The plastic cover over a motor's encoder must seal against water jets and oil mist on a flat aluminium face, and this part fills the joint. Both faces follow an outline 79.6 mm across flats; from the motor's axis, four screws at (22, 35) mm and its quarter turns pull the cover down until collars of 5.6 mm round them meet the metal, 0.8 mm below the cover's rim. At (35, 22) mm and its quarter turns stand screw heads that stay outside the cover, in notches rounded to 4.25 mm radius, and the encoder inside reaches 27.5 mm from the axis. The cover comes off for service, and 30,000 joints are made a year.

Nitrile stands up to oil, and a flat ring can be cut from sheet on a steel-rule die with no mould. The collars set a gap of 0.8 mm, so a 1 mm sheet is squeezed by a fifth however hard the screws are turned. Ordinary sheet of that size can be 0.2 mm thinner, though, and would then fill the gap with no squeeze and leak. It must be ordered at 1 ±0.1 mm, which keeps the squeeze between 11 and 27%.

The outside is cut 0.2 mm inside the cover's edge. Under the cover's 2.3 mm wall the squeeze swells the rubber by about 0.25 mm each way, so it ends about flush, and a thin line of it shows. The corners are cut away round the exposed screw heads, to the same line as the cover's notches; there the rubber swells about 0.25 mm past the edge, and still clears the 7 mm heads, which stand 0.75 mm off. Those notches are the narrow places, and they set the inner opening: at 67.8 mm across it leaves 3.2 mm of rubber beside each notch, and still clears the encoder.

Four 5.8 mm holes let the collars through with 0.1 mm to spare all round. An unbroken band runs inside them, so water that follows a screw stays outside the seal.

The part in OpenSCAD (millimetres):

```openscad
// Cover gasket.

$fn = 96;

body_half = 39.8;
lobe_half = 26.5;
lobe_r = 4;
cove_r = 7;
tie_spot = [35, 22];
cover_spot = [tie_spot.y, tie_spot.x];
notch_w = 8.5;
gasket_t = 1;
land_d = 5.6;
land_play = 0.2;
gasket_web = 3.2;

eps = 0.01;

module four(spot) {
    for (a = [0:90:270])
        rotate(a) translate(spot) children();
}

module body_outline(inset = 0) {
    lobe = lobe_r - inset;
    cove = cove_r + inset;
    long = 2 * (body_half - inset);
    short = 2 * (lobe_half - inset);

    offset(r = lobe) offset(r = -lobe - cove) offset(delta = cove) {
        square([long, short], center = true);
        square([short, long], center = true);
    }
}

// The four lobes that the tie screws' heads take, cut away to both sides.
module corner_notches(width) {
    four(tie_spot + [width / 2, width / 2])
        offset(r = width / 2) square(width, center = true);
}

module cover_gasket_outline() {
    difference() {
        body_outline(0.2);
        circle(norm(tie_spot) - notch_w / 2 - gasket_web, $fn = 360);
        corner_notches(notch_w);
        four(cover_spot) circle(land_d / 2 + land_play / 2);
    }
}

linear_extrude(gasket_t) cover_gasket_outline();
```
